A child's switch on the hip of a toy robot: moved up, it stops the upper body from turning.

- Datum: x outward from the upright waist axis, z from the floor (mm). The body splits on the plane through both.
- Clutch hub on the waist axis: groove from z 55.8 to 57.8, between a 4.8 stem and 10.4 flanges. The switch must draw it 3 down, and push it back up with up to 16 N.
- Body: a pair of 2.55 holes at (13.2, 54.3), one in each half, starting 0.75 from the split plane and running to 12.
- Slot in the body's side, x 21.9 to 23.2, with two notches 18 degrees apart about the holes, for something 2.8 thick. The lower one, at z 51.4, is "on". A ridge 0.55 high, facing along the split's normal, parts them.
- Room inside: up to z 60.9 as far as x 17, then 56.2; down to 51.5 as far as x 17.5.
- Both settings must hold by themselves.
- 200,000 a year.

The child moves something outside by hand and the hub must move the other way, so this is a lever on a fixed pivot. Its finger sits 9.3 mm inside the pivot and 2.5 mm above it. Over 18 degrees it drops 3.0 mm.

One acetal moulding serves as lever and spring. The plate is 1.3 mm thick, so it can bend sideways by 0.55 mm over the ridge and drop into the next notch. No separate detent spring is needed.

The finger is round, 1.8 mm across, so it rolls in the 2 mm groove as the lever tilts. Behind it the neck is 1.75 mm deep. With 16 N acting 2 mm away, it sees 32 / 0.66 = 48 MPa, which acetal bears. The plate deepens toward the pivot as the moment grows.

Two 2.4 mm pins, one on each face, are trapped when the body closes. The peg itself is 2.8 mm across and stands 4.1 mm out of the hip.

CAD program (OpenSCAD, mm):

```openscad
/*
Hip peg. A flat lever on two pins in the base's seam: the peg outside, and a round finger in the clutch hub's groove.

Drawn flat on the split plane: X is the brief's x, Y is the brief's z (height above the floor), and Z runs along the split's normal.
*/

$fn = 96;

RIB_DRAFT = 0.6;
LEAD = 0.4;  // radius on the pins' ends, which leads them into their holes
LUG_ROOM_X = 21.9;
HIP_PEG_D = 2.8;
HIP_PEG_X = 27.3;
HIP_PEG_Z = 51.4;
LEVER_AT = [13.2, 54.3];
LEVER_T = 1.3;
LEVER_PIN_D = 2.4;
LEVER_PIN_LENGTH = 4;
FINGER_AT = [3.9, 56.8];
FINGER_D = 1.8;

x = LEVER_AT[0];
y = LEVER_AT[1];
tip_x = FINGER_AT[0];
tip_y = FINGER_AT[1];
root = LUG_ROOM_X - 1.3;

// A round pin up from z = 0, d across at its foot, narrowing by lean degrees toward its rounded end.
module post(d, length, edge, lean = 0) {
    steps = 24;
    edge_z = length - edge;
    edge_r = d / 2 - edge_z * tan(lean) - edge / cos(lean);
    rotate_extrude()
        polygon(concat(
            [[0, 0], [d / 2, 0]],
            [for (i = [0:steps])
                let (a = lean + (90 - lean) * i / steps)
                [edge_r + edge * cos(a), edge_z + edge * sin(a)]],
            [[0, length]]
        ));
}

module lever() {
    linear_extrude(height = LEVER_T, center = true) {
        polygon([
            [tip_x, tip_y + 0.6], [tip_x, tip_y - 0.6], [tip_x + 2, tip_y - 1.3],
            [x - 1, y - 2], [x + 4.6, y - 2.5],
            [root - 1, HIP_PEG_Z - 1.5], [root, HIP_PEG_Z - 1.5], [root, HIP_PEG_Z + 1.7],
            [x + 1, y + 2], [tip_x + 2, tip_y + 0.45]
        ]);
        translate(FINGER_AT)
            circle(d = FINGER_D);
    }
}

union() {
    lever();

    // the two pins
    translate([x, y, 0])
        for (side = [0, 1])
            mirror([0, 0, side])
                post(LEVER_PIN_D, LEVER_T / 2 + LEVER_PIN_LENGTH, LEAD, RIB_DRAFT);

    // the peg
    translate([root - 0.9, HIP_PEG_Z, 0])
        rotate([0, 90, 0])
            post(HIP_PEG_D, HIP_PEG_X - (root - 0.9), 0.2);
}
```
